This part forms the back and both long sides of an indoor IP20 switch box that hangs on a busway duct. Datum: the middle of the back's outer face, x towards the foot, y across, z inwards.

- End walls close it at x ±187. The cover, 185 mm wide inside, shuts at z 148.5.
- Pass four shrouds, 27 x 21 mm, at (0, -36), (40, -12), (0, 12) and (52, 36). Their block's plate covers the back around them.
- Pass a 2.5 mm claw at x -55 to -46, y 45.
- Hold M6 clamp nuts at (±156, ±66), each pulled with 5 N m / (0.2 x 6 mm) = 4.2 kN.
- Pass screws of up to M5 at x -122, -60, 24, 95 and 109, y -62.4 and 63.5.
- Take an 8 mm rivet in the +y side at x -44, z 99.
- Offer a 44 mm conduit opening each side at x 144, z 31, closed until needed.
- Hold an M5 press-in earth stud at (150, 0), and keep the 18 mm wide earth lug that is fastened on it, lying along +y, from turning.
- 1,500 a year.

One strip of 1.5 mm DC01 makes the back and both sides with two bends. The channel is 182 mm wide, which leaves 1.5 mm a side inside the cover. Its open ends take the end walls.

The blank is turret punched, because two features are formed rather than cut. The 44 mm knockouts are pushed in by 0.8 mm. If the other 0.7 mm of the thickness held each one all the way round, it would be too strong to knock out: at a shear strength of 0.8 x 270 = 216 N/mm², it would take pi x 44 x 0.7 x 216 = 21 kN. So the tool shears each edge right through except for two ties 2 mm wide. Even at the sheet's full thickness, these hold 2 x 2 x 1.5 x 0.8 x 410 = 2.0 kN at most, in the strongest DC01, and break under an electrician's hammer and punch. Two 6 mm half-shears rise 0.9 mm beside the earth lug. They stand 18.6 mm apart, so the 18 mm lug can't turn, and no extra part is needed.

A single 80 x 94 mm window passes all four shrouds, with 0.5 mm to spare at the outermost faces. Four separate openings would gain nothing, since the block's plate covers the rest. The claw has its own 13 x 5 mm slot. The clamp nuts are pressed into 8.7 mm holes from inside, so tightening pulls them against the back. Powder coat finishes it, with earth points masked.

CAD program (build123d, mm):

```python
"""Box."""

from build123d import *

SHEET = 1.5
FRAME_T = 2.5
HEAVY = 4
STRIP = 1.2
PLAY = 0.2
M5_CLEAR = 5.5
CLINCH_M6 = 8.7
TAIL_D = 8
SPACER = 5
TOP = 191
BOX_L, BOX_W, BACK = 374, 182, 41
CEILING = TOP - SHEET
INSIDE = BOX_W / 2 - SHEET
KNOCKOUT_D, KNOCKOUT_H, KNOCKOUT_X, KNOCKOUT_Z = 44, 0.8, BOX_L / 2 - 43, TOP - 119  # 1 1/4 inch conduit; no inner rings
TIE_W, SHEAR_GAP = 2, 0.15  # two ties hold each knockout; the gap is the tool's clearance
CLAMP_X = 156
CLAMP_Y = 66
CLAW_R, CLAW_W, HOOK_JOG = 46, 8, 3.5
FRAME_SCREWS, LEG_SCREWS, BLOCK_X, STUD_X = (-122, -60), (95, 109), 24, 150
PEG_D, PEG_H = 6, 0.9  # half-shears that keep the earth lug from turning
BAR_PITCH = 24
FOOT = 14
NEUTRAL_FOOT = 32
FINGERS = [(x, (i - 1.5) * BAR_PITCH, foot)  # phases A, B, C; the offset neutral prevents reversed mounting
           for i, (x, foot) in enumerate([(0, -FOOT), (40, -FOOT), (0, FOOT), (52, NEUTRAL_FOOT)])]
SHROUD_L = 27
SHROUD_W = 21
POLE_PITCH = 38
HEEL_X = -94
LUG_W = 18
LUG_SCREW_X = 21
AXIS = Vector(HEEL_X, 0, 132)
FAR = 50  # inner face of the far frame
HEX_L = 3 * POLE_PITCH + HEAVY
NEAR = FAR - HEX_L - SPACER - 2 * PLAY
FRAME_Y, FOOT_HOLE = {-1: NEAR - FRAME_T, 1: FAR}, 13.5  # by side
BAIL_LOCK = Vector(AXIS.X + 50, INSIDE, AXIS.Z + 8)
UP = (Align.CENTER, Align.CENTER, Align.MIN)
CUT = Mode.SUBTRACT


def outline(*corners):
    """A polygon of (x, y) and rounded (x, y, radius) corners."""
    with BuildSketch() as s:
        Polygon(*[c[:2] for c in corners], align=None)
        for x, y, r in (c for c in corners if len(c) == 3):
            fillet(s.vertices().sort_by_distance((x, y, 0))[0], r)
    return s.sketch


def bent(t, *points, r=0):
    """The section of bent sheet about its middle line."""
    r = r or (2 * t if t <= STRIP else t)
    ways = [(Vector(b) - Vector(a)).normalized() for a, b in zip(points, points[1:])]
    sides = {1: [], -1: []}
    for point, a, b in zip(points, ways[:1] + ways, ways + ways[-1:]):
        mitre, turn = Vector(0, 0, 1).cross(a + b) * (t / 2 / (1 + a.dot(b))), a.cross(b).Z
        for side, corners in sides.items():
            x, y, _ = Vector(point) + mitre * side
            corners.append((x, y, r if turn * side > 0 else r + t) if abs(turn) > 1e-6 else (x, y))
    return outline(*sides[-1], *sides[1][::-1])


def rail_screws(side):
    return [(x, FRAME_Y[side] + FOOT_HOLE) for x in (*FRAME_SCREWS, *LEG_SCREWS, BLOCK_X)]


y, h = INSIDE + SHEET / 2, CEILING - BACK
(first, _, _), (last, outer, _) = FINGERS[0], FINGERS[-1]
with BuildPart() as p:
    with BuildSketch(Plane.YZ):
        add(bent(SHEET, (-y, h), (-y, SHEET / 2), (y, SHEET / 2), (y, h)))
    extrude(amount=BOX_L / 2, both=True)
    with BuildSketch():  # finger window, hook slot and fixing holes
        with Locations(((first + last) / 2, 0)):
            Rectangle(last - first + SHROUD_L + 1, 2 * outer + SHROUD_W + 1)
        with Locations((AXIS.X + CLAW_R - 2.5, FAR - HOOK_JOG - 1.5)):
            Rectangle(CLAW_W + 5, 5)
        with Locations(*rail_screws(-1), *rail_screws(1)):
            Circle(M5_CLEAR / 2)
        with GridLocations(2 * CLAMP_X, 2 * CLAMP_Y, 2, 2):
            Circle(CLINCH_M6 / 2)
        with Locations((STUD_X, 0)):
            Circle(2.5)
    extrude(amount=SHEET, mode=CUT)
    for side in (-1, 1):
        wall = Plane((KNOCKOUT_X, side * BOX_W / 2, KNOCKOUT_Z - BACK), z_dir=(0, -side, 0))
        with Locations(wall):
            Cylinder(KNOCKOUT_D / 2, SHEET + KNOCKOUT_H, align=UP)
            Cylinder(KNOCKOUT_D / 2, KNOCKOUT_H, align=UP, mode=CUT)
        with BuildSketch(wall):  # the edge is sheared right through, except at the ties
            Circle(KNOCKOUT_D / 2)
            Circle(KNOCKOUT_D / 2 - SHEAR_GAP, mode=CUT)
            Rectangle(KNOCKOUT_D + 1, TIE_W, mode=CUT)
        extrude(amount=SHEET + KNOCKOUT_H, mode=CUT)
    with Locations((STUD_X, LUG_SCREW_X + 4)), GridLocations(LUG_W + PEG_D + 0.6, 0, 2, 1):
        Cylinder(PEG_D / 2, SHEET + PEG_H, align=UP)
        Cylinder(PEG_D / 2, PEG_H, align=UP, mode=CUT)
    with Locations(Plane(BAIL_LOCK - (0, 0, BACK), z_dir=(0, 1, 0))):
        Cylinder(TAIL_D / 2, SHEET, align=UP, mode=CUT)

result = p.part
```
